Leaves skimmed by a pool robot end up in this part, which the owner pulls out at the bow by hand. Positions when shut, in mm: amidships, y aft, z up from the ground.
- Guides on both sides: channels from z 51.7 to 56.5, between x 149 and 155, with a closed end at y 96. The lower guides are level from y −156, the upper ones from −126; ahead of that they flare apart. Drawn out 196, it must still be held.
- A paddle wheel turns above, down to z 62 at y −190.
- A folding screen, 288 wide and 2.6 thick, hinges at y 73.5, z 49.5 on 3 mm pins that reach x ±147. It lies flat aft, and stands up when shut.
- Spring catches, 6 wide, sit at (±150.7, −173), z 54, with one 2.2 screw each.
- Holds a litre and 1 kg wet; retains 0.25 mm. Mesh cloth, 0.3 thick, is supplied.
- Above z 20, behind y −210; 30,000 a year.

Water must leave through the floor while the debris stays, so the floor is a lattice of 3.2 mm bars, moulded in polypropylene over the mesh. The melt passes through holes in the cloth and rivets both faces of the lattice together, which leaves no edge to peel. The sides have windows for mesh too.

Flanges 2.2 mm thick run in the guides. Humps of 2.2 mm on top leave 0.4 mm of play, and touch the upper guides only at short crests. Behind the back the flanges run on as ribbed tails to y 96; drawn out 196 mm, they still have 56 mm on the level lower guides and 26 mm under the level upper ones, where the rear humps keep the tray from tipping.

The rim at z 54 passes 8 mm under the wheel. The back is cut down between the sides, so that the folded screen lies on its edge. In front, the floor curves up at 26 mm radius, with a ribbed finger pocket 98 mm wide beneath. Small bosses take the catches' screws, and a ledge ahead of each stops the catch from turning.

The model, in CadQuery:

```python
"""Tray."""

import math
import cadquery as cq

DRAFT = 1.5
RIB_DRAFT = 0.6
GAP = 0.3  # between neighbouring mouldings
TINY = 2.2  # ISO 7049 thread-forming screws, A4
PILOT = {TINY: 1.75}
RAIL_Y = (-156, 96)
TRAY_Z, TRAY_RIM_Z = 30, 54
TRAY_X, TRAY_FLANGE_X = 147.5, 154.5
TRAY_FRONT, TRAY_BACK, TAIL_Y = -192, 80, RAIL_Y[1]  # the flanges run on behind the back as two ribbed tails
GLIDE_X, GLIDE_Y, GLIDE_H = (149.3, 153.8), (-103, TAIL_Y - 6.5), 2.2  # humps on the flanges, which run under the upper rails
TRAY_WALL, TRAY_FLOOR, TRAY_DRAFT = 2.2, 3.2, 8
LIP_R = 26
LATTICE_X, LATTICE_Y, LATTICE_ROWS = 140, -147, 12
LATTICE_STEP, LATTICE_RISE, BAR = 15.6, 17.5, 3.2  # half a diamond's width and length
LATTICE_RIBS = (-72, 0, 72)
SIDE_WINDOW_Z = (36, 48.5)
MESH_T = 0.3
PULL_W, PULL_Y, PULL_Z = 102, (-179, -156), 49  # finger pocket under the lip
PULL_RIBS, PULL_RIB_PITCH = 9, 10
CATCH_X, CATCH_Y = 150.7, -173
CATCH_W = 6
CATCH_TAIL = 4  # ahead of the screw
HINGE_Y = 73.5
HINGE_Z = 49.5
SCREEN_T = 2.6
HINGE_PIN_D = 3
KNUCKLE_X = (134, 143.9)


def slope(degrees):
    return math.tan(math.radians(degrees))


def both(half):
    """A whole outline from its port half."""
    return [*half, *((-x, y, r) for x, y, r in reversed(half))]


def outline(corners):
    """A sketch through corners (x, y, radius)."""
    points = [(x, y) for x, y, _ in corners]
    sketch = cq.Sketch().polygon(points + points[:1])
    for x, y, r in corners:
        if r:
            sketch = sketch.vertices(cq.selectors.NearestToPointSelector((x, y, 0))).fillet(r).reset()
    return sketch


def facing_down(x, y, z):
    return cq.Workplane(cq.Plane((x, y, z), (1, 0, 0), (0, 0, -1)))


def pilot(size, depth):
    """The cored hole of a thread-forming screw, with its lead-in; it runs up or down by depth."""
    r, way = PILOT[size] / 2 + 0.05, math.copysign(1, depth)
    section = [(0, 0), (size / 2 + 0.15, 0), (r, 0.5 * way), (r - abs(depth) * slope(0.5), depth), (0, depth)]
    return cq.Workplane("XZ").polyline(section).close().revolve(360, (0, 0, 0), (0, 1, 0))


def gusset(x, corners, thickness):
    """A rib at x with that outline (y, z), thinning upward."""
    low, high = min(z for _, z, _ in corners), max(z for _, z, _ in corners)
    top = thickness / 2 - (high - low) * slope(RIB_DRAFT)
    wedge = (
        cq.Workplane("XZ")
        .polyline([(x - thickness / 2, low), (x + thickness / 2, low), (x + top, high + 1), (x - top, high + 1)])
        .close()
        .extrude(300, both=True)
    )
    return (
        cq.Workplane("YZ", origin=(x - thickness, 0, 0))
        .placeSketch(outline(corners))
        .extrude(2 * thickness)
        .intersect(wedge)
    )


def web(x, corners, thickness):
    """The same, thinning downward."""
    return gusset(x, [(y, -z, r) for y, z, r in corners], thickness).mirror("XY")


def clipped(cell, normal, limit):
    """What lies of a convex cell on the near side of a line."""
    kept = []
    for a, b in zip(cell, cell[1:] + cell[:1]):
        da, db = a.dot(normal) - limit, b.dot(normal) - limit
        if da < 1e-9:
            kept.append(a)
        if da * db < -1e-9:
            kept.append(a + (b - a) * (da / (da - db)))
    return kept


def windows(cells, x0, x1, y0, y1, ribs=()):
    """The openings that bars leave of anticlockwise cells, inside a frame and between upright ribs."""
    lanes = zip([x0, *(x + BAR / 2 for x in ribs)], [*(x - BAR / 2 for x in ribs), x1])
    holes = []
    for left, right in lanes:
        for cell in cells:
            hole = cell
            sides = [((b - a).normalized().cross(cq.Vector(0, 0, 1)), a) for a, b in zip(cell, cell[1:] + cell[:1])]
            frame = [
                (cq.Vector(-1, 0, 0), -left),
                (cq.Vector(1, 0, 0), right),
                (cq.Vector(0, -1, 0), -y0),
                (cq.Vector(0, 1, 0), y1),
            ]
            for normal, limit in [(n, n.dot(a) - BAR / 2) for n, a in sides] + frame:
                hole = clipped(hole, normal, limit)
            if sum(a.cross(b).z for a, b in zip(hole, hole[1:] + hole[:1])) > 30:
                holes.append(hole)
    return holes


def stars(rows):
    """The lattice's six-armed nodes, in steps and rows."""
    return [(s, j) for j in range(rows + 1) for s in range(-12 + 3 * (j % 2), 13, 6)]


def lattice(y0, rows, half, front, back):
    """Windows of the tumbling-block lattice, inside a frame: a diamond and two slanted cells over each star."""
    shapes = (((0, 0), (1, 1), (0, 2), (-1, 1)), ((0, 0), (2, 0), (3, 1), (1, 1)), ((0, 0), (-1, 1), (-3, 1), (-2, 0)))
    cells = [
        [cq.Vector((s + u) * LATTICE_STEP, y0 + (j + v - 2) * LATTICE_RISE, 0) for u, v in shape]
        for s, j in stars(rows + 1)
        for shape in shapes
    ]
    return windows(cells, -half, half, front, back, LATTICE_RIBS)


LATTICE_END = LATTICE_Y + LATTICE_ROWS * LATTICE_RISE
FLOOR_MESH_Z = TRAY_Z + (TRAY_FLOOR - MESH_T) / 2


def tray_profile(share):
    """The tray seen from the side, from its outside (share 0) to the room within (share 1)."""
    wall, floor = share * TRAY_WALL, TRAY_Z + share * TRAY_FLOOR
    front, top = TRAY_FRONT + wall, TRAY_RIM_Z + 36
    return outline([
        (front + 1, floor, LIP_R - 1.4 * wall),
        (TRAY_BACK - 0.4 - 1.1 * wall, floor, 0),
        (TRAY_BACK + 0.6 - wall, top, 0),
        (front - 2, top, 0),
    ])


def tray_form(share):
    """The tray's body, from its outside (share 0) to the room within (share 1)."""
    wall, floor = share * TRAY_WALL, TRAY_Z + share * TRAY_FLOOR
    top = TRAY_RIM_Z + 5 * bool(share)
    half = [(TRAY_X - wall + (z - TRAY_RIM_Z) * slope(TRAY_DRAFT), z, r) for z, r in ((floor, 2.6 - 0.8 * wall), (top, 0))]
    side = cq.Workplane("YZ").placeSketch(tray_profile(share)).extrude(200, both=True)
    form = cq.Workplane("XZ").placeSketch(outline(both(half))).extrude(250, both=True).intersect(side)
    return form.cut(pull_pocket(TRAY_WALL - wall)) if share < 1 else form


def pull_pocket(inset):
    grow = 0.5 - inset
    return (
        cq.Workplane("XY", origin=(0, sum(PULL_Y) / 2, TRAY_Z - 1))
        .rect(PULL_W + 2 * grow, PULL_Y[1] - PULL_Y[0] + 2 * grow)
        .extrude(PULL_Z - TRAY_Z + 1 - inset, taper=DRAFT)
        .faces(">Z")
        .edges(">Y")
        .fillet(8 - inset)
    )


MESH_HOLES = [(s * LATTICE_STEP, LATTICE_Y + j * LATTICE_RISE) for s, j in stars(LATTICE_ROWS) if abs(s) < 9 and 0 < j < LATTICE_ROWS]


def make_floor_mesh():
    return (
        cq.Workplane("XY", origin=(0, (LATTICE_Y + LATTICE_END) / 2, FLOOR_MESH_Z))
        .rect(2 * LATTICE_X + 6, LATTICE_END - LATTICE_Y + 6)  # wide enough for the lattice in the hot mould
        .extrude(MESH_T)
        .edges("|Z")
        .fillet(1)
        .faces(">Z")
        .workplane(origin=(0, 0, 0))
        .pushPoints(MESH_HOLES)
        .hole(BAR)
    )


def screen_gap():
    """The tray's back is cut down between the side walls; the screen lies on its edge."""
    sill = HINGE_Z - SCREEN_T / 2
    return (
        facing_down(0, (HINGE_Y + TRAY_BACK) / 2, TRAY_RIM_Z + 1)
        .rect(2 * KNUCKLE_X[1] + 1, TRAY_BACK - HINGE_Y + 1)
        .extrude(TRAY_RIM_Z + 1 - sill, taper=DRAFT)
    )


def floor_windows():
    holes = lattice(LATTICE_Y, LATTICE_ROWS, LATTICE_X, LATTICE_Y + BAR / 2, LATTICE_END - BAR / 2)
    wires = [cq.Wire.makePolygon([cq.Vector(p.x, p.y, TRAY_Z - 1) for p in hole], close=True) for hole in holes]
    return cq.Workplane("XY", origin=(0, 0, TRAY_Z - 1)).newObject(wires).toPending().extrude(TRAY_FLOOR + 2)


def side_windows():
    """Openings through both side walls, laid out on their slope."""
    reach, high = (LATTICE_END - LATTICE_Y) / 2, (SIDE_WINDOW_Z[1] - SIDE_WINDOW_Z[0] + BAR) / 2
    zigzag = [
        [cq.Vector((k + u) * LATTICE_RISE - reach, v * high * (-1) ** k, 0) for u, v in ((-1, -1), (1, -1), (0, 1))[::(-1) ** k]]
        for k in range(LATTICE_ROWS + 1)
    ]
    y, z, lean = (LATTICE_Y + LATTICE_END) / 2, sum(SIDE_WINDOW_Z) / 2, math.cos(math.radians(TRAY_DRAFT))
    wires = [
        cq.Wire.makePolygon([cq.Vector(0, y + p.x, z + p.y * lean) for p in hole], close=True)
        for hole in windows(zigzag, -reach, reach, -high, high)
    ]
    return cq.Workplane("YZ").newObject(wires).toPending().extrude(200, both=True)


def make_hollow():
    rib_h, rib_end = 18, PULL_Y[0] + 1
    pull_ribs = (
        cq.Workplane("XY", origin=(0, (TRAY_FRONT + rib_end) / 2, PULL_Z - 0.5 - rib_h))
        .rarray(PULL_RIB_PITCH, 1, PULL_RIBS, 1)
        .rect(1.1 + 2 * rib_h * slope(RIB_DRAFT), rib_end - TRAY_FRONT)
        .extrude(rib_h, taper=RIB_DRAFT)
    )
    hollow = tray_form(1).cut(pull_pocket(0)).cut(pull_ribs)
    lip_rib = [(TRAY_FRONT, TRAY_Z, 0), (PULL_Y[1] + 1, TRAY_Z, 0), (PULL_Y[1] - 2, TRAY_Z + 9, 4), (TRAY_FRONT, TRAY_RIM_Z - 2, 0)]
    for x in LATTICE_RIBS[::2]:
        hollow = hollow.cut(gusset(x, lip_rib, 1.8))
    return hollow


def make_tray():
    rim, tail = TRAY_RIM_Z - TRAY_WALL, TRAY_X - 2.1
    flange = [(TRAY_FLANGE_X, TRAY_FRONT + 7, 1.5), (TRAY_FLANGE_X, TAIL_Y - 3, 1), (TRAY_FLANGE_X - 2, TAIL_Y, 1), (tail, TAIL_Y, 0), (tail, TRAY_BACK - 1, 0)]
    tray = tray_form(0).union(
        cq.Workplane("XY", origin=(0, 0, rim)).placeSketch(outline(both(flange))).extrude(TRAY_WALL)
    )

    boss = (
        facing_down(CATCH_X - 0.8, CATCH_Y, rim)
        .placeSketch(cq.Sketch().rect(6.6, 5).vertices().fillet(1.5))
        .extrude(6.2, taper=DRAFT)
    )
    tail_web = web(tail + 1, [(TRAY_BACK - 2.5, rim + 1, 0), (TAIL_Y - 1, rim + 1, 0), (TAIL_Y - 1.2, rim - 1, 0), (TRAY_BACK - 2.2, rim - 10, 0)], 1.9)
    humps = [
        cq.Workplane("YZ", origin=(GLIDE_X[0], y, TRAY_RIM_Z))
        .polyline([(-long / 2, 0), (long / 2, 0), (0.75, GLIDE_H), (-0.75, GLIDE_H)])
        .close()
        .extrude(GLIDE_X[1] - GLIDE_X[0])
        for y, long in zip(GLIDE_Y, (18, 9))
    ]
    # keeps the catch from turning
    stop = cq.Workplane("XY", origin=(CATCH_X, CATCH_Y - CATCH_TAIL - 0.9, TRAY_RIM_Z)).box(CATCH_W, 1.5, 1, centered=(True, True, False))
    for part in (boss, tail_web, *humps, stop):
        tray = tray.union(part).union(part.mirror("YZ"))

    tray = tray.cut(make_hollow()).cut(screen_gap())
    pin = cq.Workplane("YZ", origin=(TRAY_X, HINGE_Y, HINGE_Z)).circle((HINGE_PIN_D + GAP) / 2).extrude(-4)
    tray = tray.cut(pin).cut(pin.mirror("YZ"))
    tray = tray.cut(floor_windows()).cut(side_windows())
    tray = tray.cut(make_floor_mesh())
    for s in (1, -1):
        tray = tray.cut(pilot(TINY, -7).translate((s * CATCH_X, CATCH_Y, TRAY_RIM_Z)))
    return tray


result = make_tray()
```
